This is the foot of a table-mounted robot arm. It carries the shoulder drive and houses the electronics. Sizes in mm from the shoulder axis (x forward, y sideways) and the table (z).

1. Table: M12 screws at x 120 and -210, y ±92; 6 mm dowels at x 80 and -187, y 0.
2. Shoulder drive: a 170 flange at z 368 with a 114 spigot, eight M6 on 154 and, at 67.5° on the same circle, a 6 dowel. It is lowered in from above and hangs down to z 235. Its oil drain valve hangs through the deck at 195° on a 134 circle and needs a 13 hole; the cable of a light ring comes up at 150° on the same circle, through a 6 hole.
3. Rear lid: face at x -193, M5 at y/z ±60/20, ±81/122, ±74/334.
4. Front panel: seat at x 58, M5 from inside at y ±58, z 80 and 290.
5. Two 120 square circuit boards go in from the rear, one flat on the floor, one upright at the front. Each has four M3 screws on a 110 square, with its middle at x -100 and at z 175. A braking resistor (M4 at x 24, y ±44) and a rectifier (M5 at x -18, y 0) lie on the floor, which takes their heat. The electronics run on 230 V mains; M5 earth screws go into the rear face at y 84, z 63 and, from inside, into the front wall at y ±58, z 100.
6. Loads: 395 N m about the axis, 700 N m tipping.
7. Free table area 420 x 270. Indoors.
8. 500 a year.

The base is a closed box with a heavy deck on top. Its room is up to 222 mm wide, but the rear mouth at most 142 mm, so that the lid's screws find metal around it. A solid steel core could not be drawn out of that, and a sand core can. At 500 a year a pattern and core box are also the cheaper tools. I cast it in A356 with walls of about 9 mm and mill the seats.

The deck is 23 mm thick under the flange, enough for M6 threads 13 mm deep with metal left below. The floor is 10 mm and the front wall 7.5 mm, both thick enough to tap.

Tipping sideways, 700 N m over 184 mm and two screws is 1.9 kN per M12. The feet are 27 mm high and stand outside the walls, where a key reaches the screws. Their tops fall 1.2° outward for draft.

The part in build123d (millimetres):

```python
"""Base."""

import math
from bisect import bisect
from functools import cache
from itertools import accumulate
from typing import NamedTuple
from build123d import *

UP = (0, 0, 1)
DOWN = (0, 0, -1)
FORE = (1, 0, 0)
AFT = (-1, 0, 0)
LEFT = (0, 1, 0)
PITCH = {3: 0.5, 4: 0.7, 5: 0.8, 6: 1.0, 10: 1.0, 12: 1.0, 20: 1.0}  # ISO 261: coarse up to M6, fine above
CLEARANCE = {3: 3.4, 4: 4.5, 5: 5.5, 6: 6.6}  # ISO 273 medium
SINK = {3: 6.72, 4: 8.96}  # heads to ISO 10642
DRILL_POINT = 140
LEAD_IN = 0.5
TIGHT = 0.02  # comes off the hole of a pressed pin
DRAFT = 2


class Holes(NamedTuple):
    """Holes of one size: their mouths, the way in, and the depth of the full diameter or of the thread."""
    at: list
    way: tuple
    d: float
    depth: float
    kind: str = "drilled"
    through: bool = True
    counterbore: tuple = (0, 0)
    sink: float = 0
    point: float = DRILL_POINT

    @property
    def core(self):
        return round(self.d - PITCH[self.d], 1) if self.kind == "tapped" else self.d

    @property
    def drilled(self):
        return self.depth + (0 if self.through else 3 * PITCH[self.d] if self.kind == "tapped" else 1 if self.kind == "reamed" else 0)


class Round(NamedTuple):
    """A corner of a profile that an arc leads to; a positive radius turns clockwise."""
    r: float
    z: float
    radius: float


def ring(count, circle, z, start=0, x=0):
    return [(x + circle / 2 * math.cos(a), circle / 2 * math.sin(a), z) for a in (math.radians(start + 360 * k / count) for k in range(count))]


def pairs(*spots):
    """Each place and its mirror image across the middle plane."""
    return [(x, side * y, z) for x, y, z in spots for side in (1, -1)]


def tapped(at, way, d, depth, through=False):
    return Holes(at, way, d, depth, "tapped", through)


def slope(degrees):
    return math.tan(math.radians(degrees))


FOOT = 27
NECK_Z = 380


def level(z, x0, xa, xb, x1, wa, wb, waist=0, n0=2, n1=2, sweep=0):
    return (x0, xa, xb, x1, wa, wb, waist, n0, n1, sweep, z, z, z, z)


BASE_ROWS = [
    *(level(z, front, 0, -118, -250, 120, 113, 0, 9, 3, 26) for z, front in ((-12, 106), (55, 101), (145, 100), (235, 104), (300, 112))),
    (117, 0, -118, -250, 119.5, 112.5, 0, 7, 3, 26, 328, 326, 328, 332),
    (118, 0, -116, -246, 116, 108, 0, 5, 3, 23, 344, 342, 345, 350),
    (114, 0, -108, -232, 110, 98, 0, 3.6, 2.6, 15, 354, 354, 356, 363),
    (105, 0, -70, -195, 103, 94, 0, 2.6, 2.1, 6, 361, 362, 363, 368),
    (96, 0, -20, -125, 96, 95.5, 0, 2.1, 2, 0, 369, 370, 370, 371),
    level(NECK_Z, 92, 0, -0.5, -92, 92, 92)]
BASE_ROOM_ROWS = [level(z, 90, 0, -118, rear, wa, wb, 0, 9, 3) for z, rear, wa, wb in (
    (10, -238, 105, 98), (17, -242, 111, 104), (170, -242, 111, 104), (300, -242, 111, 104), (324, -242, 110, 103), (339, -236, 105, 96), (349, -222, 96, 82), (355, -205, 80, 58), (359, -195, 50, 30))]
BASE_REAR, REAR_FLANGE, FRONT_WALL, FRONT_PAD, DECK_Z, FLOOR = -193, 12, (49, 56.5), 58, 345, 10
BOLT_Y, BOLT_X = 92, (120, -210)
FOOT_HOLES = Holes(pairs(*((x, BOLT_Y, 0) for x in BOLT_X)), UP, 14, FOOT + 2)  # for M12
FOOT_DOWELS = Holes([(80, 0, 0), (-187, 0, 0)], UP, 6, 10, "reamed", False)
FRONT_LUG = [(40, 64), (100, 64), (104, 72), (136, 74), (136, 109), (40, 117)]
REAR_LUG = [(-100, 77), (-100, 112), (-226, 107), (-226, 77)]
LUG_ROUND, LUG_FALL = 13, 1.2
FRONT_MOUTH = (103, 36, 337, 14, 36)  # half width, bottom, top, corner radii below and above
RIM_ROUND = 4
FRONT_WINDOW = (48, 56, 322, 12, 12)
REAR_MOUTH = [(67, 32), (67, 95), (71, 120), (71, 315), (48, 346), (20, 358)]
RECESS_RIM = [(-210, 308), (-30, 254), (-49, 28), (-210, 26)]
RECESS_FLOOR = [(-210, 292), (-60, 237), (-93, 42), (-210, 42)]
RECESS_ROUNDS = ((42, 14), (22, 5))
RECESS_Y = ((124.5, 106), (108, 94))  # rim and floor, at the front and at the rear face
MOUNT_D, MOUNT_PILOT, MOUNT_SEAT, DECK_CIRCLE = 170, 114, 368, 154
DECK_SCREWS = tapped(ring(8, DECK_CIRCLE, MOUNT_SEAT), DOWN, 6, 13)
DOWEL, DOWEL_AT = (6, 16), ring(1, DECK_CIRCLE, MOUNT_SEAT, 67.5)  # clocks the shoulder on the base
DECK_DOWEL = Holes(DOWEL_AT, DOWN, DOWEL[0] - TIGHT, DOWEL[1] / 2, "reamed", False)
RING_PLUG, RING_CABLE_CIRCLE = 150, 134
RING_CABLE_AT = ring(1, RING_CABLE_CIRCLE, MOUNT_SEAT, RING_PLUG)
DECK_CABLE_HOLE = Holes(RING_CABLE_AT, DOWN, 6, MOUNT_SEAT - DECK_Z)
CHASSIS_AT = pairs((BASE_REAR, 60, 20), (BASE_REAR, 81, 122), (BASE_REAR, 74, 334))
CHASSIS_SCREWS = tapped(CHASSIS_AT, FORE, 5, REAR_FLANGE, True)
EARTH_SCREW = tapped([(BASE_REAR, 84, 63)], FORE, 5, 10)
WALL_EARTH_SCREWS = tapped(pairs((FRONT_WALL[1], 58, 100)), AFT, 5, FRONT_WALL[1] - FRONT_WALL[0], True)  # one for the inlet, one for the arm
FRONT_AT = pairs((FRONT_PAD, 58, 80), (FRONT_PAD, 58, 290))
FRONT_HOLES = Holes(FRONT_AT, AFT, CLEARANCE[5], FRONT_PAD - FRONT_WALL[0])
PAD_D = 16
RESISTOR_X = 24
RESISTOR_AT = pairs((0, 44, 0))
RECTIFIER_X = -18
RESISTOR_SCREWS = tapped([(RESISTOR_X + x, y, 0) for x, y, _ in RESISTOR_AT], UP, 4, FLOOR, True)
RECTIFIER_SCREW = tapped([(RECTIFIER_X, 0, 0)], UP, 5, FLOOR, True)
BOARD_HOLES = 110
BOARD_AT = [(side * BOARD_HOLES / 2, end * BOARD_HOLES / 2) for side in (1, -1) for end in (1, -1)]
SUPPLY_X, SAFETY_Z = -100, 175
SUPPLY_HOLES = Holes([(SUPPLY_X + x, y, 0) for x, y in BOARD_AT], UP, CLEARANCE[3], FLOOR, sink=SINK[3])  # the supply board is screwed on from the sole
SAFETY_SCREWS = tapped([(FRONT_WALL[1], y, SAFETY_Z + z) for y, z in BOARD_AT], AFT, 3, FRONT_WALL[1] - FRONT_WALL[0], True)
OIL_PORT = 5
OIL_THREAD = 5.5
OIL_KEY_HOLE = 13
MOUNT_OIL_PORT = tapped(ring(1, RING_CABLE_CIRCLE, MOUNT_SEAT, 195), UP, OIL_PORT, OIL_THREAD)
DECK_OIL_HOLE = Holes(MOUNT_OIL_PORT.at, DOWN, OIL_KEY_HOLE, MOUNT_SEAT - DECK_Z)


def spaced(fine, count):
    """Points at even steps along a fine line."""
    steps = [b - a for a, b in zip(fine, fine[1:])]
    run = [0, *accumulate(s.length for s in steps)]
    spots = [(bisect(run, s := run[-1] * k / count) - 1, s) for k in range(1, count)]
    return [fine[0], *(fine[i] + steps[i] * ((s - run[i]) / steps[i].length) for i, s in spots), fine[-1]]


def outline(row, taper=1.5, count=56):
    """Half of a closed line round a body, from its blunt end to its long end.
    row: x of the blunt end, of two stations and of the long end; half widths at the stations; the waist between them;
    fullness of both ends (2 is an ellipse); how far the blunt end is swept back at the sides; heights at the four places."""
    x0, xa, xb, x1, wa, wb, waist, n0, n1, sweep, z0, za, zb, z1 = row
    fine = []
    for k in range(90):
        along, across = (f(math.radians(k)) ** (2 / n0) for f in (math.cos, math.sin))
        fine.append(Vector(xa + (x0 - xa) * along * (1 - sweep / abs(x0 - xa) * across ** 2), wa * across, za + (z0 - za) * along ** 2))
    side = [(xa + (xb - xa) * k / 40, 1) for k in range(40)]
    tail = [(xb + (x1 - xb) * math.sin(math.radians(k)) ** (2 / n1), math.cos(math.radians(k)) ** (2 / n1) if k < 90 else 0) for k in range(91)]

    def height(x):
        return za + (zb - za) * (math.hypot((x - xa) / (xb - xa), 0.12) - 0.12) / (math.hypot(1, 0.12) - 0.12)

    for x, across in side + tail:
        t, end = (x - xa) / (xb - xa), max((x - xb) / (x1 - xb), 0)
        fine.append(Vector(x, (wa + (wb - wa) * t ** taper - waist * math.sin(math.pi * min(t, 1)) ** 2) * across, height(x) + (z1 - height(x1)) * end ** 2))
    return spaced(fine, count)


def eased(lines):
    """Four times as many lines at gentle steps, on curves that pass through the given ones and never overshoot them."""
    rows = [[c for p in line for c in p] for line in lines]
    gaps = [math.dist(a, b) ** 0.6 for a, b in zip(rows, rows[1:])]
    rates = [[(v - u) / h for u, v in zip(a, b)] for a, b, h in zip(rows, rows[1:], gaps)]
    slopes = [rates[0], *([2 * p * q / (p + q) if p * q > 1e-12 else 0 for p, q in zip(a, b)] for a, b in zip(rates, rates[1:])), rates[-1]]
    run, out, count = [0, *accumulate(gaps)], [], 4 * len(gaps)
    for s in (run[-1] * i / count for i in range(count)):
        k = bisect(run, s) - 1
        t, h = (s - run[k]) / gaps[k], gaps[k]
        row = [(1 + 2 * t) * (1 - t) ** 2 * a + t * (1 - t) ** 2 * h * p + t * t * (3 - 2 * t) * b + t * t * (t - 1) * h * q for a, b, p, q in zip(rows[k], rows[k + 1], slopes[k], slopes[k + 1])]
        out.append([Vector(row[i:i + 3]) for i in range(0, len(row), 3)])
    return out + [lines[-1]]


def lofted(lines):
    """A smooth solid through half lines and their mirror images; the first and the last line lie flat."""
    half = Face.make_surface_from_array_of_points(lines, tol=0.08, min_deg=3, max_deg=3)
    rims = [edge for edge in half.edges() if (edge @ 0.5).Y > 1]
    solid = Solid(Shell([half, half.mirror(Plane.XZ), *(Face(Wire([rim, rim.mirror(Plane.XZ)])) for rim in rims)]))
    return solid if solid.volume > 0 else solid.fix()


def hull(rows, taper=1.5, count=56):
    return lofted(eased([outline(row, taper, count) for row in rows]))


def chamfered(profile):
    """A profile's corners (r, z); one with a third size is cut off by so much."""
    out = []
    for before, corner, after in zip(profile[-1:] + profile, profile, profile[1:] + profile[:1]):
        if len(corner) == 3 and not isinstance(corner, Round):
            here = Vector(*corner[:2])
            out += [tuple(here + (Vector(*other[:2]) - here).normalized() * corner[2])[:2] for other in (before, after)]
        else:
            out.append(corner)
    return out


def revolved(profile):
    corners = chamfered(profile)
    with BuildPart() as part:
        with BuildSketch(Plane.XZ):
            with BuildLine():
                for a, b in zip(corners[-1:] + corners, corners):
                    if isinstance(b, Round):
                        RadiusArc(a[:2], b[:2], b.radius)
                    elif math.dist(a[:2], b[:2]) > 1e-6:
                        Line(a[:2], b[:2])
            make_face()
        revolve(axis=Axis.Z)
    return part.part


def disc(d, z0, z1, x=0, y=0, bore=0, draft=0):
    """A round pad, pocket or tube from z0 to z1; with draft it has its diameter at z1."""
    foot = d / 2 + abs(z1 - z0) * slope(draft)
    return Pos(x, y) * revolved([(bore / 2, z0), (foot, z0), (d / 2, z1), (bore / 2, z1)])


def rounded(corners, radii):
    """A face through corners, which are rounded by one radius or each by its own."""
    radii = radii if isinstance(radii, (list, tuple)) else [radii] * len(corners)
    with BuildSketch() as sketch:
        with BuildLine():
            Polyline(*corners, close=True)
        make_face()
        for corner, radius in zip(corners, radii):
            if radius:
                fillet(sketch.vertices().sort_by_distance((*corner, 0))[0], radius)
    return sketch.sketch.face()


def both_sides(half):
    """The corners of a symmetric outline from those with a positive first size."""
    return [*half, *((-u, v) for u, v in reversed(half) if u)]


def mouth(half, bottom, top, low_round, top_round, grow=0):
    return rounded(both_sides([(half + grow, bottom - grow), (half + grow, top + grow)]), [r + grow for r in (low_round, top_round, top_round, low_round)])


def along_x(face, x0, x1, far=None):
    """A face in y and z, drawn out from x0 to x1; far is the face it turns into."""
    near = Plane.YZ.offset(x0) * face
    return Solid.make_loft([near.outer_wire(), (Plane.YZ.offset(x1) * far).outer_wire()], ruled=True) if far else Solid.extrude(near, (x1 - x0, 0, 0))


def along_z(face, z0, z1):
    return Solid.extrude(Pos(0, 0, z0) * face, (0, 0, z1 - z0))


def boss_x(d, x0, x1, y, z, draft=DRAFT):
    return Location(Plane((0, y, z), LEFT, FORE)) * disc(d, x0, x1, draft=draft)


def drill(*sets):
    """Cuts sets of holes into the part that is being built."""
    for holes in sets:
        wide, deep = holes.counterbore
        r, core, end = holes.d / 2, holes.core / 2, holes.drilled
        entry = [(wide / 2, 0), (wide / 2, deep), (r, deep)] if wide else [(holes.sink / 2, 0), (r, holes.sink / 2 - r)] if holes.sink else [(r, 0)]
        floor = [(r, end), (0, end)] if holes.through else [(r, holes.depth), (core, holes.depth), (core, end), (0, end + core / slope(holes.point / 2))]
        tool = revolved([(0, 0), *entry, *floor])
        add([Location(Plane(p, z_dir=holes.way)) * tool for p in holes.at], mode=Mode.SUBTRACT)


def bore(d, z0, z1, x=0):
    """Cuts a seat from its mouth at z0, which has a lead-in, to z1."""
    step = math.copysign(LEAD_IN, z1 - z0)
    add(Pos(x, 0) * revolved([(0, z0), (d / 2 + LEAD_IN, z0), (d / 2, z0 + step), (d / 2, z1), (0, z1)]), mode=Mode.SUBTRACT)


def side_recess(side, inward=0):
    wires = []
    for corners, (top, low), (front, rear) in zip((RECESS_RIM, RECESS_FLOOR), RECESS_ROUNDS, RECESS_Y):
        lean = (front - rear) / (RECESS_RIM[1][0] - BASE_REAR)
        plane = Plane((0, side * (front - lean * RECESS_RIM[1][0] - inward), 0), (1, side * lean, 0), (side * lean, -1, 0))
        wires.append((plane * rounded([(x + inward / 2, z) for x, z in corners], [0, top, low, 0])).outer_wire())
    return Solid.make_loft([Pos(0, side * 20, 0) * wires[0], *wires], ruled=True)


def lugs(top=FOOT, bottom=0):
    """The four feet; their tops fall outward, for draft."""
    with BuildPart() as part:
        add(along_z(rounded(FRONT_LUG, [0, 0, 4, LUG_ROUND, LUG_ROUND, 0]), bottom, top + 2))
        add(along_z(rounded(REAR_LUG, [0, 0, LUG_ROUND, LUG_ROUND]), bottom, top + 2))
        split(bisect_by=Plane((0, BOLT_Y, top), FORE, (0, slope(LUG_FALL), 1)), keep=Keep.BOTTOM)
        mirror(about=Plane.XZ)
    return part.part


@cache
def base_skin(rear=BASE_REAR):
    with BuildPart() as part:
        add(hull(BASE_ROWS, 2, 72))
        add([side_recess(1), side_recess(-1)], mode=Mode.SUBTRACT)
        split(bisect_by=Plane.YZ.offset(rear))
        add(along_x(mouth(*FRONT_MOUTH), FRONT_PAD + 4, 125), mode=Mode.SUBTRACT)
        fillet(part.edges(Select.NEW).filter_by(GeomType.BSPLINE), RIM_ROUND)
    return part.part


@cache
def base_room():
    """What the core leaves free: the room for the electronics, the front pocket and their mouths."""
    with BuildPart() as part:
        add(hull(BASE_ROOM_ROWS, 2))
        add([side_recess(1, 9), side_recess(-1, 9), disc(MOUNT_D + 14, DECK_Z, NECK_Z)], mode=Mode.SUBTRACT)
        split(bisect_by=Plane.YZ.offset(BASE_REAR + REAR_FLANGE))
        split(bisect_by=Plane.YZ.offset(FRONT_WALL[0]), keep=Keep.BOTTOM)
        add(along_x(rounded(both_sides(REAR_MOUTH), 8), BASE_REAR - 8, BASE_REAR + REAR_FLANGE + 1))
        add(along_x(mouth(*FRONT_WINDOW), FRONT_WALL[0] - 1, FRONT_WALL[1] + 1))
        add(along_x(mouth(*FRONT_MOUTH), FRONT_WALL[1], FRONT_PAD + 5))
        add([boss_x(PAD_D, FRONT_WALL[1] - 1, FRONT_PAD, y, z) for _, y, z in FRONT_AT], mode=Mode.SUBTRACT)
    return part.part


with BuildPart() as part:
    add(base_skin())
    split(bisect_by=Plane.XY)
    add(lugs())
    add(base_room(), mode=Mode.SUBTRACT)
    bore(MOUNT_D + 1, NECK_Z, MOUNT_SEAT)
    bore(MOUNT_PILOT, MOUNT_SEAT, DECK_Z - 1)
    drill(FOOT_HOLES, FOOT_DOWELS, RESISTOR_SCREWS, RECTIFIER_SCREW, SUPPLY_HOLES, SAFETY_SCREWS, DECK_SCREWS, DECK_DOWEL, DECK_CABLE_HOLE, DECK_OIL_HOLE, CHASSIS_SCREWS, EARTH_SCREW, WALL_EARTH_SCREWS, FRONT_HOLES)

result = part.part
```
